- Ties the front wall of an open sheet-steel pump frame to its back wall, under the cover.
- Each wall ends in a horizontal lip. One M4 stud, 8 mm long, points down from each lip; the studs are 169.8 mm apart, and both lips have their undersides at the same height.
- Load: 80 N of tension, if someone lifts the whole 8 kg pump by one wall.
- It also carries a bundle of eleven 2 mm wires along its length, 8 mm wide and 6 mm high, which will be strapped to it.
- Indoors, dry, 0 to 40 °C. Quantity: 2,000 a year.

Both studs hang at one height, so a flat strip does the job without a bend. It is laser cut from 1.5 mm galvanised DX51D, which needs no paint indoors, and tumbled so that its edges do not cut the wires or their straps.

The strip is 20 mm wide, which gives the 8 mm bundle a flat bed with room to spare on both sides. Two 4.5 mm holes go over the M4 studs, and the ends run 6 mm past the hole centres, for 181.8 mm overall.

Tension is highest across a hole: 80 / ((20 − 4.5) × 1.5) = 3.4 MPa, so strength does not set the size.

CAD program (build123d, mm):

```python
"""Stay."""

from math import radians, tan
from build123d import *

CASE_D = 238
COVER_T = 1.2
CHASSIS_T = 1.5
KNEE_Z = 129
SLOPE = 45
FRONT_Y = 6
BACK_Y = CASE_D - COVER_T
LIP_Z = 170
STAY_W, STAY_IN, STAY_END = 20, 10, 6  # a stay ties the front wall's lip to the back wall's
M4_CLEAR = 4.5
BROW_Y = FRONT_Y + (LIP_Z - KNEE_Z) / tan(radians(SLOPE))
STAY_STUDS = [(0, BROW_Y + STAY_IN), (0, BACK_Y - STAY_IN)]

(_, front), (_, back) = STAY_STUDS
with BuildPart() as stay:
    with BuildSketch():
        with Locations((0, (front + back) / 2)):
            Rectangle(STAY_W, back - front + 2 * STAY_END)
        with Locations(*STAY_STUDS):
            Circle(M4_CLEAR / 2, mode=Mode.SUBTRACT)
    extrude(amount=CHASSIS_T)

result = stay.part
```
